This is the power button of a palm-sized toy aircraft: it passes a thumb's press through the roof to a switch, and must neither fall out nor hold the switch down. Taking the top of the released switch plunger as zero, on the button's axis, the plunger is 1.5 mm across and sinks 0.2 mm, its 3 x 2.5 mm case has its top at -0.4 mm, and the roof lies from +0.9 to +1.8 mm with a 6.2 mm hole. A thumb may press with 20 N, use is indoors, and 100,000 are needed a year.

The button has to be captive yet loose, so it is a stem with a flange under the roof. I mould it in ABS, parted on the flange, where the line is hidden.

The stem is 5.8 mm across at the top, which leaves 0.2 mm all round in the hole, and stands 0.3 mm proud. At full press it is still 0.1 mm proud. The 7 mm flange cannot pass the 6.2 mm hole. Its upper face lies 0.3 mm below the roof, so tolerances do not press the switch.

A 4.8 mm pocket, 0.3 mm deep, takes the plunger. It must also clear the switch case, 3.9 mm over its corners, because at full press the flange dips 0.1 mm below the top of the case. A 4.2 mm pocket would do so only when the button is centred: the gap at the corners would be 0.15 mm, but the stem can shift 0.18 mm in its hole, and the flange would then land on the case after half of the 0.2 mm travel. At 4.8 mm the gap is 0.45 mm, and 0.27 mm of it is left when the stem lies against the side of its hole. The 20 N on a 1.5 mm plunger is 11 MPa, which ABS bears.

CAD program (OpenSCAD, mm):

```openscad
// Button. Its origin is the face that lies on the switch. Its flange has play under the roof, so that no tolerance holds the switch down.

$fn = 96;
eps = 0.01;

AXLE_Z = 29;                    // also the seam between chassis and canopy
WALL = 0.9;
DRAFT = 0.8;
SLOPE = tan(DRAFT);
CANOPY_H = 14.5;
BUTTON_D = 5.8;
BUTTON_PROUD = 0.3;
BUTTON_LEAN = 0.02;
BUTTON_FILLET = 0.3;
BUTTON_FLANGE_D = 7;
BUTTON_POCKET_D = 4.8;          // clears the corners of the switch case, even with the stem against the side of its hole
BUTTON_PLAY = 0.3;
BOARD_T = 0.8;
BOARD_Z = 39.3;
SWITCH_H = 1.6;
BOARD_TOP = BOARD_Z + BOARD_T;

roof = AXLE_Z + CANOPY_H - BOARD_TOP - SWITCH_H;
flange = roof - WALL - BUTTON_PLAY;

// A round boss or pin with draft: diameter d at z1, growing toward z0.
module post(d, z0, z1, lean = SLOPE) {
    translate([0, 0, z0])
        cylinder(h = z1 - z0, r1 = d / 2 + (z1 - z0) * lean, r2 = d / 2);
}

// A post whose top edge is rounded with radius r.
module rounded_post(d, z0, z1, lean, r) {
    steps = 16;
    start = atan(lean);
    cx = d / 2 + r * lean - r * sqrt(1 + lean * lean);
    rotate_extrude()
        polygon(concat(
            [[0, z0], [d / 2 + (z1 - z0) * lean, z0]],
            [for (i = [0 : steps])
                let (a = start + (90 - start) * i / steps)
                [cx + r * cos(a), z1 - r + r * sin(a)]],
            [[0, z1]]
        ));
}

difference() {
    union() {
        post(BUTTON_FLANGE_D, flange - WALL, flange);
        rounded_post(BUTTON_D, flange - eps, roof + BUTTON_PROUD, BUTTON_LEAN, BUTTON_FILLET);
    }
    post(BUTTON_POCKET_D, flange - WALL - eps, 0);
}
```
